Keep oil mist and dust out of the motor room in a robot's wrist. A cast cap closes the room from above, and this part seals the joint.

Both rims are milled flat, 164 mm (x) by 168 mm (y), with 30 mm corner radii. Four M6 screws at (±74.5, ±40) from the centre pull the cap down. The opening below is 132 mm wide in x; in y it runs from -54 to 74, so one side of the lower rim is only 10 mm wide. The room stands at no pressure.

The owner opens the cap whenever the motor or its plugs need work, so the seal must come away whole and go back by hand. The wrist turns over in use. 1,500 a year, plus spares.

Mist at no pressure needs only a soft flat seal. A one-piece ring comes away whole, and the cap's screws place it through its own holes. NBR stands the oil. At this volume a steel-rule die cuts outline, window and holes from sheet in one stroke.

The sheet is 1.5 mm thick and is meant to be squeezed to 1.2 mm, a fifth of its thickness, to take up small errors of two milled rims.

The strip is 15 mm wide all round. That leaves 4.2 mm of rubber on each side of the 6.6 mm screw holes. On the narrow side of the rim, 10 mm of the strip still bears on metal.

The weak spot is the middle of the two sides without screws, where only the cap's stiffness presses on the rubber. Check there for mist first.

CAD program (build123d, mm):

```python
"""Cap gasket."""

from collections import namedtuple
from math import atan2, pi, radians, sqrt, tan
from build123d import *

X, Y, Z = Vector(1, 0, 0), Vector(0, 1, 0), Vector(0, 0, 1)
STOCK = 4
LEAD_IN = 0.8
SEAL_SLOPE = tan(radians(30))
EDGE_BREAK = 0.4  # round the plates that a hand meets and that are too long to tumble
GASKET = 1.5
PITCH = {3: 0.5, 4: 0.7, 5: 0.8, 6: 1, 8: 1.25, 10: 1.5, 12: 1.75, 16: 2, 20: 1.5}
CLEARANCE = {3: 3.4, 4: 4.5, 5: 5.5, 6: 6.6, 8: 9, 10: 11, 12: 13.5, 16: 17.5}
Bolts = namedtuple("Bolts", "on spots d length grip")


def grid(xs, ys):
    return tuple((x, y) for x in xs for y in ys)


def seat(at, out, along=None):
    """The plane of a face that looks toward out."""
    return Plane(origin=at, z_dir=out, x_dir=along or (Y if abs(out.X) > 0.9 else X))


def corners(*points):
    """The circles of a polygon whose corners (x, y, r) are rounded."""
    spots = [Vector(p[0], p[1]) for p in points]
    if sum(a.cross(b).Z for a, b in zip(spots, spots[1:] + spots[:1])) < 0:
        return corners(*points[::-1])
    circles = []
    for k, point in enumerate(points):
        back, on = (spots[k - 1] - spots[k]).normalized(), (spots[(k + 1) % len(spots)] - spots[k]).normalized()
        r, turn = point[2] if len(point) > 2 else 0, on.cross(back).Z
        centre = spots[k] + (back + on) * (r / abs(turn)) if r else spots[k]
        circles.append((centre.X, centre.Y, r if turn > 0 else -r))
    return circles


def oblong(x0, x1, y0, y1, r=0):
    return corners((x0, y0, r), (x1, y0, r), (x1, y1, r), (x0, y1, r))


def belt(circles, inset=0):
    """The closed wire of an outline, moved inward by inset."""
    if len(circles) == 1:
        return Wire.make_circle(circles[0][2] - inset, Plane(origin=circles[0][:2]))
    normals, bends, edges = [], [], []
    for a, b in zip(circles, [*circles[1:], circles[0]]):
        way = Vector(b[0] - a[0], b[1] - a[1])
        lean = (a[2] - b[2]) / way.length
        normals.append((way * lean + Vector(way.Y, -way.X) * (sqrt(1 - lean**2) if abs(lean) < 1 - 1e-9 else 0)).normalized())
    for k, (x, y, r) in enumerate(circles):
        first, last, centre, radius = normals[k - 1], normals[k], Vector(x, y), r - inset
        if inset and (radius <= 0 <= r or r < 0 <= radius):
            least = (r > 0) - (r < 0)
            centre, radius = centre + (first + last) * ((radius - least) / (1 + first.dot(last))), least
        sweep = atan2(first.cross(last).Z, first.dot(last)) % (2 * pi if r >= 0 else -2 * pi)
        bends.append([centre + n * radius for n in (first, first.rotate(Axis.Z, sweep * 90 / pi), last)])
    for bend, following in zip(bends, [*bends[1:], bends[0]]):
        if (bend[2] - bend[0]).length > 1e-5:
            edges.append(Edge.make_three_point_arc(*bend))
        if (following[0] - bend[2]).length > 1e-5:
            edges.append(Edge.make_line(bend[2], following[0]))
    return Wire(edges)


def prism(circles, z0, z1, on=Plane.XY, inset=0):
    return Solid.extrude(on.offset(z0) * Face(belt(circles, inset)), on.z_dir * (z1 - z0))


def turned(profile, on=Plane.XY, angle=360):
    """A solid of revolution from corners (radius, z, rounding)."""
    return on * Solid.revolve(Plane.XZ * Face(belt(corners(*profile))), angle, Axis.Z)


def each(spots, solid, on=Plane.XY):
    return [on.location * Pos(*spot) * solid for spot in spots]


def drilled_depth(cut):
    """How far the drill's full diameter goes before a tap or reamer."""
    return cut.depth + {"tap": 3 * PITCH.get(cut.d, 0), "ream": 2}.get(cut.kind, 0)


def drill_size(cut):
    return round(cut.d - {"tap": PITCH.get(cut.d, 0), "ream": 0.2}.get(cut.kind, 0) + 0.001, 1)


def lead_in(cut):
    """Length and slope of a seat's chamfer."""
    return (cut.lead, SEAL_SLOPE) if cut.lead else (LEAD_IN, 1)


def removed(cut):
    """The metal that a machined feature takes away."""
    r, top, floor = cut.d / 2, STOCK + 2, -cut.depth
    if cut.kind == "face":
        return [prism(cut.spots, 0, top, cut.on, -2)]
    if cut.kind == "rebate":
        (x0, shoulder), (x1, edge) = cut.spots
        return [prism(oblong(x0 - 1, x1 + 1, shoulder, edge + 1), 0, top, cut.on)]
    if cut.kind == "slot":
        return [prism([(*spot, r) for spot in cut.spots], floor, 0.5, cut.on)]
    if cut.kind == "seat":
        length, slope = lead_in(cut)
        profile = [(0, floor), (r, floor), (r, -length), (r + (length + 0.2) * slope, 0.2), (0, 0.2)]
    elif cut.kind in ("bore", "spot"):
        profile = [(0, floor), (r, floor), (r, top), (0, top)]
    else:
        core, deep = drill_size(cut) / 2, -drilled_depth(cut)
        step = [(core, floor), (r, floor)] if core < r else []
        profile = [(0, deep - core * tan(radians(20))), (core, deep), *step, (r, 0.5), (0, 0.5)]
    return each(cut.spots, turned(profile), cut.on)


def machined(solid, cuts):
    for kinds in (("face", "rebate"), ("seat", "bore", "spot"), ("drill", "tap", "ream", "slot")):
        if tools := [tool for cut in cuts if cut.kind in kinds for tool in removed(cut)]:
            solid = solid.cut(*tools)
    return solid


COVER_GRIP = 10
RIM_INSET = 7.5
TILT_R = 135
CAP = oblong(-82, 82, -84, 84, 30)
CAP_BOLTS = Bolts(seat((0, 0, TILT_R + 3), Z), grid([-74.5, 74.5], [-40, 40]), 6, 20, COVER_GRIP)


def plate(outline, thick, drilled=(), windows=(), cuts=(), broken=False):
    """A flat piece on z = 0. drilled: pairs of spots and a diameter; broken: its outline is chamfered on both faces."""
    with BuildPart() as part:
        with BuildSketch():
            add(Face(belt(outline)))
            for spots, d in drilled:
                with Locations(*spots):
                    Circle(d / 2, mode=Mode.SUBTRACT)
            for window in windows:
                add(Face(belt(window)), mode=Mode.SUBTRACT)
        extrude(amount=thick)
        if broken:
            chamfer([edge for face in part.faces().filter_by(Plane.XY) for edge in face.outer_wire().edges()], EDGE_BREAK)
        add(machined(part.part, cuts), mode=Mode.REPLACE)
    return part.part


outline = CAP
bolts = CAP_BOLTS

result = plate(outline, GASKET, [(bolts.spots, CLEARANCE[bolts.d])], [[(x, y, r - 2 * RIM_INSET) for x, y, r in outline]])
```
